Two of these hold a round battery pack down in the housing of a floodlight; 120,000 are needed a year.

Take the line between two M3 screw posts as datum. The posts are 42 mm apart, 6.4 across, with their tops level. Beside each, 7 mm to the same side, stands a coated locating pin, 2.8 across before coating and 3.2 high above the post tops. At the other end of the pack the pins lie on the opposite side, and the same part must fit there.

The pack, 33 across, runs at right angles to that line, midway between the posts, its crown 3.3 below their tops. A foam pad on the underside presses on it with about 15 N; the pack adds 1.5 N. A circuit board's edge lies 8 mm from the screws, on the side away from the pins.

The housing keeps rain out but breathes through a membrane vent, so the air inside may be damp.

The post tops are level and above the pack, so the strap can be a flat plate with no bends. The foam makes up the gap.

It is galvanised steel, 16 x 50 x 1.5 mm, pierced and blanked in one stroke and tumbled to take off the burrs. In the middle, 16.5 N over a 42 mm span gives 16.5 x 42 / 4 = 173 N mm; divided by 6 mm3 that is 29 MPa, far below yield.

Four equal 3.4 mm holes sit on a 7 x 42 grid about the centre. Two take screws and two drop over the pins, and because the pattern is symmetrical the strap fits either end of the pack and either way round. The holes leave 0.6 mm on the pins, less their coat.

On the board's side the plate reaches 4.5 mm from the screws, leaving 3.5 clear.

The part in FreeCAD (millimetres):

```python
"""Battery strap. The origin is the middle of its underside, level with the post tops and 3.5 mm from the line between the screw posts, toward the pins."""

import FreeCAD as App
import Part
from FreeCAD import Vector

POST_SPAN = 42
PIN_OFFSET = 7
STRAP = (16, 50, 1.5)
STRAP_HOLE = 3.4

length, width, thickness = STRAP
strap = Part.makeBox(length, width, thickness, Vector(-length / 2, -width / 2, 0))
corners = [e for e in strap.Edges if e.BoundBox.ZLength > thickness / 2]
strap = strap.makeFillet(2, corners)

holes = [
    Part.makeCylinder(STRAP_HOLE / 2, thickness + 2, Vector(x, y, -1))
    for x in (-PIN_OFFSET / 2, PIN_OFFSET / 2)
    for y in (-POST_SPAN / 2, POST_SPAN / 2)
]  # for two screws and two pins, either way round

result = strap.cut(holes)
Part.show(result)
```
